This is the base of a 245 g camera quadcopter; everything else stands on its top face. Measured from its centre, with the nose to -y, four motors stand at (±57, -35) and (±53.5, 35.5). Each has four M2 threads on a 9 mm circle, pulls up with 1.7 N at most, and has a 4 mm clip turning just below its foot. Six guard posts, 3.5 across, stand at (±81.5, -62), (±75, -0.5) and (±79.3, 63.3), and four standoffs of the same diameter at (±13.2, -50) and (±15, 36), all with M2 threads. Two circuit boards have M2 screws on 25.5 mm squares centred at y -27 and y 17, and parts on their undersides. The propellers, 63.5 across, blow down past the plate. Mass and cost both count; 300 are needed a year.

The plate has to join fourteen scattered feet with little mass and little area under the propellers. I rout it from 2.5 mm phenolic laminate, which is light, cheap and insulating; carbon would be much stronger in a crash, at a higher price.

Arms 5 wide run from the motors to the body. With 1.7 N at 53 mm, an arm sees 1.7 x 53 / (5 x 2.5² / 6) = 17 MPa. Struts of 3 and 3.5 tie the motors to the posts and the body.

Motor pads have a radius of 7.2. A 4.6 hole clears the turning clip and leaves 1.1 to the 2.2 screw holes. Two windows, 17 x 19 and 17 x 20, give room under the boards and save about 2 g. Radii of 9 ease the roots of the arms; the outline's other corners get 1 mm, for a 2 mm cutter.

The part in build123d (millimetres):

```python
"""Bottom plate."""

import math
from build123d import *

SIDES = (1, -1)
M2_CLEAR = 2.2
PLATE_T = 2.5
FRONT_MOTOR, REAR_MOTOR = (57, -35), (53.5, 35.5)
FRONT_POST, WAIST_POST, REAR_POST = (81.5, -62), (75, -0.5), (79.3, 63.3)
FRONT_STANDOFF, REAR_STANDOFF = (13.2, -50), (15, 36)
POSTS, STANDOFFS = (FRONT_POST, WAIST_POST, REAR_POST), (FRONT_STANDOFF, REAR_STANDOFF)
STACK_PITCH, FLIGHT_Y, VIDEO_Y = 25.5, -27, 17  # the 25.5 mm square of whoop-size boards
ARM_W, STRUT_W, MOTOR_PAD_R, POST_PAD_R, BODY_PAD_R, ROUTED_R = 5, 3, 7.2, 2.4, 2.8, 1
FRONT_ARM_ROOT, REAR_ARM_ROOT = (12, -11), (12, 3)
FRONT_STRUT_ROOT, FRONT_STRUT_TIP, FRONT_STRUT_W = (12, -41), (55, -34.5), 3.5
REAR_STRUT_TIP = (47, 32.5)
CROTCH_X, CROTCH_R = 20, 9
NOSE_Y, NOSE_R, TAIL_Y = -43.5, 10, 35  # the bays between the standoffs
PLATE_WINDOWS, WINDOW_R = [(FLIGHT_Y, 17, 19), (VIDEO_Y, 17, 20)], 4  # y, width, length
MOTOR_PCD, CLIP_RELIEF_D = 9, 4.6  # the motor foot: four M2 on a 9 mm circle


def both(*points):
    """Each point of the left half, and its twin on the right."""
    return [(side * x, y) for x, y in points for side in SIDES]


def stack(y):
    """The four screws of a board whose middle lies at y."""
    return both((STACK_PITCH / 2, y - STACK_PITCH / 2), (STACK_PITCH / 2, y + STACK_PITCH / 2))


def bearing_of(a, b):
    return math.degrees(math.atan2(b[1] - a[1], b[0] - a[0]))


def polar(r, angle):
    return r * math.cos(math.radians(angle)), r * math.sin(math.radians(angle))


def belt(circles):
    """The face inside a belt laid anticlockwise round circles (x, y, r); a negative r bends it inward."""
    runs = []
    for (x0, y0, r0), (x1, y1, r1) in zip(circles, circles[1:] + circles[:1]):
        way = math.atan2(y1 - y0, x1 - x0) - math.asin((r1 - r0) / math.hypot(x1 - x0, y1 - y0))
        out = Vector(math.sin(way), -math.cos(way))
        runs.append((Vector(x0, y0) + out * r0, Vector(x1, y1) + out * r1))
    edges = []
    for (a, b), (c, _) in zip(runs, runs[1:] + runs[:1]):
        edges += [Edge.make_line(a, b), Edge.make_tangent_arc(b, b - a, c)]
    return Face(Wire(edges))


def symmetric(half):
    """Circles for a belt: those of the left half from nose to tail, then their twins back again."""
    return half + [(-x, y, r) for x, y, r in reversed(half) if x]


def corners(sketch):
    """The vertices at which a sketch's outline kinks."""
    found, ends = [], [(e.position_at(t), e.tangent_at(t)) for e in sketch.edges() for t in (0, 1)]
    for vertex in sketch.vertices():
        ways = [way for point, way in ends if math.dist(tuple(point), tuple(vertex)) < 1e-4]
        if len(ways) == 2 and ways[0].cross(ways[1]).length > 0.02:
            found.append(vertex)
    return found


ARMS = [(FRONT_MOTOR, FRONT_ARM_ROOT), (REAR_MOTOR, REAR_ARM_ROOT)]
MOTOR_SCREWS = [(x + dx, y + dy) for (x, y), root in ARMS for k in range(4) for dx, dy in [polar(MOTOR_PCD / 2, bearing_of((x, y), root) + 45 + 90 * k)]]
NOSE_BAY = (0, NOSE_Y - NOSE_R, -NOSE_R)

struts = [(*arm, ARM_W) for arm in ARMS] + [(FRONT_STRUT_ROOT, FRONT_STRUT_TIP, FRONT_STRUT_W)]
struts += [(a, b, STRUT_W) for a, b in ((REAR_STANDOFF, REAR_STRUT_TIP), (FRONT_MOTOR, FRONT_POST), (FRONT_MOTOR, WAIST_POST), (REAR_MOTOR, WAIST_POST), (REAR_MOTOR, REAR_POST))]
body = belt(symmetric([NOSE_BAY, (*FRONT_STANDOFF, BODY_PAD_R), (*REAR_STANDOFF, BODY_PAD_R), (7, TAIL_Y + 6, -6)]))
with BuildPart() as plate:
    with BuildSketch() as outline:
        for a, b, width in struts:
            with Locations(Location(((a[0] + b[0]) / 2, (a[1] + b[1]) / 2), bearing_of(a, b))):
                Rectangle(math.dist(a, b), width)
        with Locations(FRONT_MOTOR, REAR_MOTOR):
            Circle(MOTOR_PAD_R)
        with Locations(*POSTS):
            Circle(POST_PAD_R)
        mirror(about=Plane.YZ)
        add(body)
        Polygon((-CROTCH_X, -15), (CROTCH_X, -15), (CROTCH_X, 9), (-CROTCH_X, 9), align=None)
        fillet([v for v in corners(outline) if abs(abs(v.X) - CROTCH_X) < 1e-6], CROTCH_R)
        fillet(corners(outline), ROUTED_R)
        for y, width, length in PLATE_WINDOWS:
            with Locations((0, y)):
                RectangleRounded(width, length, WINDOW_R, mode=Mode.SUBTRACT)
    extrude(amount=PLATE_T)
    with Locations(*both(*POSTS, *STANDOFFS, *MOTOR_SCREWS), *stack(FLIGHT_Y), *stack(VIDEO_Y)):
        Hole(M2_CLEAR / 2)
    with Locations(*both(FRONT_MOTOR, REAR_MOTOR)):
        Hole(CLIP_RELIEF_D / 2)

result = plate.part
```
